- Moves with a valve's drive rack and presses one microswitch at each end of its 72 mm travel. The gate moves half as far.
- Datum: the piston shaft's axis and the rack's rear face.
- Rack: 12 mm thick. An M8 stud stands on the axis, and its nut is tightened to 8 N m against this part. A 3 mm pin stands out 3 mm, 12 mm toward the switches.
- Rollers: 4.8 mm in diameter, 3 mm wide, 17.7 to 20.7 mm above the axis. Each must be pushed 2.4 mm sideways.
- Open switch: roller edge 17.6 mm from the axis; 11 mm ahead of the datum at the open end. Not touched elsewhere.
- Closed switch: edge 16.6 mm from the axis; 14.5 mm ahead at the closed end. It trips within the gate's last 0.3 mm.
- Both switches shift together by ±1 mm along the travel for setting; the open signal must survive that.
- Room: a cover 25 mm above the axis, cable support 6.5 mm behind the datum.
- 400 a year.

The two signals need different cam shapes: a sharp one for closed, a tolerant one for open.

- **Make:** 2 mm 304 sheet, laser cut, bent once and tumbled. The cut edge is itself the cam, so nothing is machined, and 400 a year need no press tool.
- **Tongue:** it runs forward over the rack, 18 to 20 mm above the axis, within the rollers' width.
- **Closed:** the roller ends on a 45° ramp. The gate's last 0.3 mm is 0.6 mm of rack travel and moves the ramp's face by the same 0.6 mm toward the switch, enough for a clear setting.
- **Open:** the roller ends on a flat 3 mm long, so shifting the switches by 1 mm doesn't change the signal.
- **Rise:** 3 mm, from 17 to 20 mm off the axis. The tongue's plain side passes the open roller with 0.6 mm to spare.
- **Foot:** an 8.4 mm hole takes the stud and a 3.3 mm hole the pin, which stops the lug turning with the nut. Even all 8 N m gives 8 / 0.012 = 670 N there, 111 MPa on 3 x 2 mm.

The model, in FreeCAD:

```python
"""Lug. The origin is the brief's datum; y points up, z ahead and x away from the switches."""

import FreeCAD as App
import Part
from FreeCAD import Vector

SHEET_T = 2
LUG_X, LUG_END, LUG_H, LUG_TOP, LUG_HOLE = -17, 9, 16, 20, 8.4
LUG_PIN_X = -12
LUG_PIN_HOLE = 3.3
CAM_AT, CAM_DWELL, CAM_RAMP, CAM_RISE = 11, 3, 3, 3


def cam_corners():
    """The lug's cam, as x and the distance ahead of the lug's seat."""
    half = CAM_DWELL / 2
    return [(LUG_X, CAM_AT - half - CAM_RAMP), (LUG_X - CAM_RISE, CAM_AT - half), (LUG_X - CAM_RISE, CAM_AT + half),
            (LUG_X, CAM_AT + half + CAM_RAMP), (0, CAM_AT + half + CAM_RAMP)]


def lug_foot():
    """The lug up to its bend: clamped on the piston shaft, and pinned to the rack."""
    corner = Vector(LUG_X, -LUG_H / 2, -SHEET_T)
    foot = Part.makeBox(LUG_END - LUG_X, LUG_H, SHEET_T, corner)
    foot = foot.fuse(Part.makeBox(-LUG_X, LUG_H / 2 + LUG_TOP - 2 * SHEET_T, SHEET_T, corner)).removeSplitter()
    upright = [e for e in foot.Edges if e.BoundBox.ZLength > SHEET_T / 2]
    rounded = [e for e in upright if e.CenterOfMass.y < 0
               or e.CenterOfMass.y < LUG_H / 2 + 1 and e.CenterOfMass.x > LUG_X + 1]
    foot = foot.makeFillet(SHEET_T, rounded)
    for x, diameter in ((0, LUG_HOLE), (LUG_PIN_X, LUG_PIN_HOLE)):
        foot = foot.cut(Part.makeCylinder(diameter / 2, 3 * SHEET_T, Vector(x, 0, -2 * SHEET_T)))
    return foot


foot = lug_foot()
bend_face = max(foot.Faces, key=lambda f: f.CenterOfMass.y)
bend = bend_face.revolve(Vector(0, LUG_TOP - 2 * SHEET_T, SHEET_T), Vector(1, 0, 0), 90)

corners = [(LUG_X, SHEET_T), (0, SHEET_T), *reversed(cam_corners())]
points = [Vector(x, LUG_TOP, z) for x, z in corners]
cam = Part.Face(Part.makePolygon(points + points[:1])).extrude(Vector(0, -SHEET_T, 0))

result = foot.multiFuse([bend, cam]).removeSplitter()
Part.show(result)
```
